- One of two swinging jaws of an air gripper, a left and a right; 3,000 a year in all.
- Datum: pivot axis at mid-thickness; x outward, y rearward.
- Turns on a 3 mm pin in a 9 mm high slot, from 5° outward to 11° inward. There it must stop on a housing wall at x −3.3, between y −8.5 and −5.
- The other jaw pivots at x −21. Both must turn equally and oppositely, meeting through a window between y −4 and 2.2.
- A piston with a flat 6 mm nose pushes outward at y 16 with up to 63 N; an 11.85 mm collar follows 0.4 mm behind the nose.
- A 4 mm spring pushes outward with 14 to 19 N at y −5.5, its end at x 4.
- A soft pad, backed by a 14 mm radius about (−11, −28.5), has six barbed tails at y −18.5, −27 and −35.5, 4 mm either side of the middle; necks 2.5 mm, roots 3.1 mm.
- The gripped part pushes back with 32 N at y −28.5.
- The housing ends at y −11, its outer corner rounded to 12.5 mm; ahead of it, 18 mm of thickness is free.

Left and right must mesh, yet I want one part number. An arm reaches inward from the hub, its upper half a tooth facing one way and its lower half a tooth facing the other. Turned over, the same jaw meets its opposite.

It is milled from 6061-T6; the anodised skin is the running face at pivot, heel and teeth.

- The root is 8.85 mm thick, for 0.15 mm of side play. The finger widens to 16 mm ahead of the housing, to back the pad.
- A heel of 3 mm radius bears on the piston's flat nose, so contact stays near y 16.
- The lever narrows to 2.1 mm to clear the collar. Its worst section, near y 10, is 2.2 mm thick: about 63 N × 6.5 mm / 7 mm³ = 58 MPa.
- A flat on the root meets the wall squarely at 11°.
- A 4.3 mm seat centres the spring. The 5.6 mm pocket before it lets the spring bend as the jaw tilts.
- Tail holes are 2.5 mm with a 2 mm land, counterbored to 3.2 mm from the cradle so the barbs run free up to the land.

The model, in CadQuery:

```python
"""Jaw."""

from math import cos, radians, sin, sqrt, tan
import cadquery as cq

EDGE = 0.3
THICK = 16
SLOT = 9  # between the cheeks
WEB_X = 7.2
PIVOT_X = 10.5
DRILL_POINT = 140
OPEN = 5  # degrees outward from parallel, at rest
SWING = 16  # for parts of 13 to 25
ROOT = SLOT - 0.15  # side play
PIVOT_HOLE = 3.03  # running fit
FLANK = 5  # the straight outer side
CRADLE, CRADLE_R = (-11, -28.5), 14
BACK, BACK_R, BACK_BLEND = (-8.7, -26.5), 17, 5
SHOULDER, SHOULDER_R = (-5.5, -0.7), 14  # clears the lips
HORN_X = -5.8
TIP_Y, TIP_R = -40, 1.1
ROOT_BLEND = 3.3  # between the root and the horn
HEEL, HEEL_R = (FLANK, 16.5), 3  # the piston bears here
LEVER_END = 19
LEVER_NECK, LEVER_KNEE, HUB_CORNER = (2.9, 15.5), (2.9, 8.5), (-3.1, 1.5)  # the lever's inner side clears the piston's collar
LEVER_BLEND, HUB_R = 3.5, 4
CORNER_R = 0.6
STOP_FROM = -5  # from here the root's inner side lands flat on the web when the jaw is shut
ROOT_CHAMFER_END = -7.5  # the lead-in stops short of the shoulder
SEAT_X, SEAT_D = 4, 4.3  # a shallow seat that centres the spring's end coil
SEAT_LEAD_X, SEAT_LEAD_D = 2.8, 5.6  # the wide pocket before it, in which the spring bends as the jaw swings
PRESSURE_ANGLE, TOOTH_PLAY = 20, 0.05  # play on each flank; with the coat it leaves 0.45 degrees of backlash
ARM_THICK, ARM_GAP, ARM_BLEND = 6, 0.3, 1.6  # the gap lets the two levels pass each other
ARM_FRONT, ARM_REAR = -3.2, 1.75  # as far as the arm swings, between the spring and the window's rear
UPPER_FLANK_R, UPPER_TIP, LOWER_TIP = 4.5, 11.7, 10.9
TOOTH_TAPER, TOOTH_R = 10, 0.2  # degrees at which a flank runs on to the hub; the tip's corners
TAIL_MID_Y, TAIL_PITCH, TAIL_ROW = -27, 8.5, 4
TAIL_YS = [TAIL_MID_Y + k * TAIL_PITCH for k in (1, 0, -1)]
TAIL_HOLE, TAIL_LAND, TAIL_BORE = 2.5, 2, 3.2  # the barb runs free up to the land, so that its point is out to pull on
SPRING_Y = -5.5


def turned(point, degrees):
    """A point turned about the origin."""
    a = radians(degrees)
    return point[0] * cos(a) - point[1] * sin(a), point[0] * sin(a) + point[1] * cos(a)


def arc_x(centre, radius, y):
    """Where the outer side of a circle crosses y."""
    return centre[0] + sqrt(radius**2 - (y - centre[1]) ** 2)


def nearest(point):
    return cq.selectors.NearestToPointSelector((*point, 0))


def drill_tip(diameter):
    return diameter / 2 / tan(radians(DRILL_POINT / 2))


LOWER_FLANK_R = 2 * PIVOT_X * sin(radians(PRESSURE_ANGLE)) - UPPER_FLANK_R - TOOTH_PLAY
TAIL_BORE_ENDS = [arc_x(BACK, BACK_R, y) - TAIL_LAND for y in TAIL_YS]


def finger_plate(low, high):
    """The full-breadth part of the jaw: horn, cradle and tip."""
    base, thick = cq.Workplane("XY", origin=(0, 0, low)), high - low
    flank = (
        base.moveTo((FLANK + HORN_X) / 2, (SHOULDER[1] + BACK[1]) / 2)
        .rect(FLANK - HORN_X, SHOULDER[1] - BACK[1])
        .extrude(thick)
    )
    limits = base.moveTo(HORN_X + BACK_R, TIP_Y / 2).rect(2 * BACK_R, -TIP_Y).extrude(thick)
    return (
        base.moveTo(*BACK)
        .circle(BACK_R)
        .extrude(thick)
        .union(flank)
        .intersect(limits)
        .cut(base.moveTo(*CRADLE).circle(CRADLE_R).extrude(thick))
        .cut(base.moveTo(*SHOULDER).circle(SHOULDER_R).extrude(thick))
        .edges("|Z")
        .edges("<Y")
        .fillet(TIP_R)
        .edges("|Z")
        .edges(nearest((FLANK, TAIL_YS[0])))
        .fillet(BACK_BLEND)
        .edges("|Z")
        .edges(">Y")
        .fillet(CORNER_R)
    )


def jaw_plate(low, high):
    """The jaw less its teeth: the finger, and the root, hub, lever and heel that lie between the cheeks."""
    base, thick = cq.Workplane("XY", origin=(0, 0, low)), high - low
    stop = [turned((WEB_X - PIVOT_X, y), SWING - OPEN) for y in (STOP_FROM, SHOULDER[1] - SHOULDER_R)]
    start = (FLANK, LEVER_NECK[1])
    lever_plan = (
        cq.Sketch()
        .polygon([start, LEVER_NECK, LEVER_KNEE, HUB_CORNER, *stop, (FLANK, stop[1][1]), start])
        .vertices(nearest(LEVER_KNEE))
        .fillet(2 * LEVER_BLEND)
        .reset()
        .vertices(nearest(HUB_CORNER))
        .fillet(HUB_R)
        .reset()
        .vertices(nearest(stop[0]))
        .fillet(HUB_R)
        .reset()
    )
    limits = (
        base.moveTo((FLANK + HORN_X) / 2, (LEVER_END + TIP_Y) / 2)
        .rect(FLANK - HORN_X, LEVER_END - TIP_Y)
        .extrude(thick)
    )
    return (
        base.placeSketch(lever_plan)
        .extrude(thick)
        .union(base.moveTo(*HEEL).circle(HEEL_R).extrude(thick))
        .intersect(limits)
        .union(finger_plate(low, high))
        .edges("|Z")
        .edges(nearest((0, SHOULDER[1] - SHOULDER_R)))
        .fillet(ROOT_BLEND)
        .edges("|Z")
        .edges(nearest((LEVER_NECK[0], HEEL[1] - HEEL_R)))
        .fillet(LEVER_BLEND)
        .edges("|Z")
        .edges(">Y")
        .fillet(CORNER_R)
    )


def tooth_plate(level, low, high):
    """The jaw with its upper (level 1) or lower (level -1) tooth."""
    flank_r, tip, back, pose = (UPPER_FLANK_R, UPPER_TIP, ARM_REAR, OPEN - SWING) if level > 0 else (LOWER_FLANK_R, LOWER_TIP, ARM_FRONT, OPEN)
    halfway, base_r = SWING / 2 - OPEN, PIVOT_X * cos(radians(PRESSURE_ANGLE))
    centre = turned((-base_r, 0), halfway - level * PRESSURE_ANGLE)
    run = turned((PIVOT_X, 0), halfway - level * TOOTH_TAPER)
    base, thick = cq.Workplane("XY", origin=(0, 0, low)), high - low
    limits = (
        base.moveTo(-tip, back - level * tip / 2)
        .rect(2 * tip, tip)
        .extrude(thick)
        .rotate((0, 0, 0), (0, 0, 1), -pose)
    )
    tooth = (
        base.moveTo(centre[0] + run[0] / 2, centre[1] + run[1] / 2)
        .slot2D(PIVOT_X + 2 * flank_r, 2 * flank_r, halfway - level * TOOTH_TAPER)
        .extrude(thick)
        .intersect(base.circle(tip).extrude(thick))
        .intersect(limits)
        .edges("|Z")
        .sort(lambda e: e.Center().x)[:2]
        .fillet(TOOTH_R)
    )
    return (
        jaw_plate(low, high)
        .union(tooth)
        # where the tooth meets the hub
        .edges("|Z")
        .filter(lambda e: -HUB_R < e.Center().x < 0 and -HUB_R < e.Center().y < HUB_CORNER[1])
        .fillet(ARM_BLEND)
    )


def bore(end, diameter, depth):
    """A drilled bore along x, with the drill's point beyond its end."""
    return (
        cq.Workplane("XY", origin=end)
        .polyline([(-depth, 0), (-depth, diameter / 2), (0, diameter / 2), (drill_tip(diameter), 0)])
        .close()
        .revolve(360, (0, 0, 0), (1, 0, 0))
    )


teeth = (
    tooth_plate(1, -ARM_GAP / 2, ARM_GAP / 2)
    .intersect(tooth_plate(-1, -ARM_GAP / 2, ARM_GAP / 2))
    .union(tooth_plate(1, ARM_GAP / 2, ARM_THICK / 2))
    .union(tooth_plate(-1, -ARM_THICK / 2, -ARM_GAP / 2))
)

between_cheeks = jaw_plate(-ROOT / 2, ROOT / 2)
lever_side = cq.Workplane("XY", origin=(0, ROOT_CHAMFER_END, 0)).box(
    4 * BACK_R, -2 * TIP_Y, THICK, centered=(True, False, True)
)
lever = between_cheeks.intersect(lever_side).faces("|Z").edges("not <Y").chamfer(EDGE)
root = between_cheeks.cut(lever_side)

# The pivot hole, countersunk from both sides
pivot = (
    cq.Workplane("XZ")
    .polyline([
        (0, -ROOT / 2),
        (PIVOT_HOLE / 2 + EDGE, -ROOT / 2),
        (PIVOT_HOLE / 2, -ROOT / 2 + EDGE),
        (PIVOT_HOLE / 2, ROOT / 2 - EDGE),
        (PIVOT_HOLE / 2 + EDGE, ROOT / 2),
        (0, ROOT / 2),
    ])
    .close()
    .revolve(360, (0, 0, 0), (0, 1, 0))
)

jaw = (
    finger_plate(-THICK / 2, THICK / 2)
    .faces("|Z")
    .edges()
    .chamfer(EDGE)
    .union(root)
    .union(lever)
    .union(teeth)
    .cut(pivot)
    .cut(cq.Workplane("YZ", origin=(SEAT_X, SPRING_Y, 0)).circle(SEAT_D / 2).extrude(-PIVOT_X))
    .cut(bore((SEAT_LEAD_X, SPRING_Y, 0), SEAT_LEAD_D, PIVOT_X))
)

# Holes for the pad's tails, counterbored from the cradle
for y, end in zip(TAIL_YS, TAIL_BORE_ENDS):
    for z in (TAIL_ROW, -TAIL_ROW):
        jaw = jaw.cut(cq.Workplane("YZ", origin=(HORN_X, y, z)).circle(TAIL_HOLE / 2).extrude(BACK_R))
        jaw = jaw.cut(bore((end, y, z), TAIL_BORE, end - HORN_X))

result = jaw
```
